Small job: a stop on a 1.5 mm steel rod. The rod passes through a 0.8 mm end plate with a 1.6 mm hole, and its own head bears on the plate's rear face. Your piece sits against the front face, so that rod and plate move as one when a thumb pushes the assembly home. It is also the rear seat of a compression spring made of 0.35 mm wire, 3.4 mm outside and 2.7 mm inside, which presses back with up to 4 N. Keep within the spring's outside diameter. The piece must stay put on the rod for good, and the rod has no shoulder or groove there. It goes on from the front end, before the spring. Quantity is 100,000 a year, for outdoor hand tools.

A plain sleeve does both jobs. Its outside is 3.2 mm: wider than the spring's 3.05 mm mean diameter, so the wire lands on its rim, and still inside the coil's 3.4 mm.

A bore of 1.5 mm, the size of the rod, would leave the sleeve no play to slide on from the front end. So the bore is 0.1 mm wider, at 1.6 mm. The sleeve is then crimped in place against the end plate, which closes the bore on the rod. That needs no groove or thread in the wire. A length of 3.5 mm gives the crimp more than two rod diameters to hold on, and the 0.8 mm wall beside the 1.6 mm bore has enough metal to squeeze inward.

I make it from C10C, which is soft enough to crimp. At this quantity it is extruded as a small cup and pierced, so almost no metal is wasted as it would be in turning. It is nickel plated. The outer edges are rounded 0.3 mm, so the wire bears on the rounding, and that seat needs a trial.

CAD program (CadQuery, mm):

```python
"""Rod collar."""

import cadquery as cq

ROD_D = 1.5
BORE_D = ROD_D + 0.1  # slides on; the crimp closes it on the rod
COLLAR = (3.2, 3.5)

d, length = COLLAR

result = (
    cq.Workplane("XY")
    .circle(d / 2)
    .extrude(length)
    .edges()
    .fillet(0.3)
    .cut(cq.Workplane("XY").circle(BORE_D / 2).extrude(length))
)
```
